A wheel rocker swings ±5° on this shaft, which plugs into a cross tube in the chassis. Forty a year.

Measure from the tube's mouth. Inward, the tube has a 30 mm bore, free for 130 mm, and a 42 mm outside. An M10 bolt comes down through its wall 50 mm in and must hold the shaft. A 6 mm dowel stands upright across the bore 78 mm in; use it to line up the bolt, since nobody can see inside.

Outward, the rocker has two bronze bushes of 30 mm bore. Their outer faces lie 5 and 85 mm from the mouth. A 44 mm washer under an M12 bolt keeps the rocker on, and must not pinch it.

The wheels load the rocker with 1,054 N upward, 170 mm outside the mouth, and 527 N sideways, 293 mm below the axis. The bushes are greased; mud and water surround them.

Bending at the tube's mouth sets the strength: 1,054 × 0.170 + 527 × 0.293 = 334 N m. On a 29.9 mm shaft that is 127 MPa, which C45 carries without heat treatment. The shaft is turned from both ends, then milled and drilled.

The 29.9 mm diameter gives 0.1 mm of play in both tube and bushes. A 42 mm collar, 4.9 mm thick, seats on the tube's mouth and stops 0.1 mm short of the inner bush. The outer end stands 0.2 mm past the outer bush, so the washer tightens on the shaft and the rocker still turns.

The shaft reaches 85 mm into the tube. A fork 6.1 mm wide and 12 mm deep in its end straddles the dowel. Its flared mouth finds the dowel blind and turns the M10 cross thread under its bolt. The thread is drilled in line with the fork for that reason.

The part in OpenSCAD (millimetres):

```openscad
// Stub shaft. Z runs outward along its axis and Y points up; the tube's mouth is at z = -70.

$fn = 96;
eps = 0.01;

CASE_Y = 200;
STUB_D = 30;
STUB_THREAD = 20;
RUNNING = 0.1;
BOSS_IN = -62;
BOSS_OUT = 12;
BUSH_FLANGE = 3;
CROSS_D = 42;
CROSS_HALF = 130;
STUB_DEPTH = 85;
LOCK_Y = 80;
STUB_IN = CROSS_HALF - STUB_DEPTH - CASE_Y;
STUB_OUT = BOSS_OUT + BUSH_FLANGE + 0.2;
FORK_W = 6.1;
FORK_L = 12;
FORK_MOUTH = 4;
STUB = [
    [STUB_D - RUNNING, STUB_IN],
    [STUB_D - RUNNING, CROSS_HALF - CASE_Y],
    [CROSS_D, CROSS_HALF - CASE_Y],
    [CROSS_D, BOSS_IN - BUSH_FLANGE - 0.1],
    [STUB_D - RUNNING, BOSS_IN - BUSH_FLANGE - 0.1],
    [STUB_D - RUNNING, STUB_OUT]
];

// The profile with a chamfer at both ends.
function lead_in(profile, size) =
    let (n = len(profile) - 1, a = profile[0], b = profile[n])
    [
        [a[0] - 2 * size, a[1]],
        [a[0], a[1] + size],
        for (i = [1 : n - 1]) profile[i],
        [b[0], b[1] - size],
        [b[0] - 2 * size, b[1]]
    ];

// A symmetric path from its right half.
function both_sides(half) =
    concat(half, [for (i = [len(half) - 1 : -1 : 0]) [-half[i][0], half[i][1]]]);

// A solid round piece, from the (diameter, z) corners of its outside.
module turned(outside) {
    rotate_extrude()
        polygon(concat(
            [[0, outside[0][1]]],
            [for (p = outside) [p[0] / 2, p[1]]],
            [[0, outside[len(outside) - 1][1]]]
        ));
}

// A blind tapped hole, down from z = 0: the thread, and the core hole three pitches deeper,
// which ends in the drill's point.
module tapped(d, pitch, depth, core_d) {
    core = depth + 3 * pitch;
    rotate_extrude()
        polygon([
            [0, eps],
            [d / 2, eps],
            [d / 2, -depth],
            [core_d / 2, -depth],
            [core_d / 2, -core],
            [0, -core - 0.3 * core_d]
        ]);
}

difference() {
    turned(lead_in(STUB, 1));

    translate([0, 0, STUB_OUT])
        tapped(12, 1.75, STUB_THREAD, 10.2);

    translate([0, 0, LOCK_Y - CASE_Y])
        rotate([90, 0, 0])
            cylinder(d = 10, h = 2 * STUB_D, center = true);

    rotate([90, 0, 0])
        linear_extrude(2 * STUB_D, center = true)
            polygon(both_sides([
                [FORK_W / 2 + FORK_MOUTH + eps, STUB_IN - eps],
                [FORK_W / 2, STUB_IN + FORK_MOUTH],
                [FORK_W / 2, STUB_IN + FORK_L]
            ]));
}
```
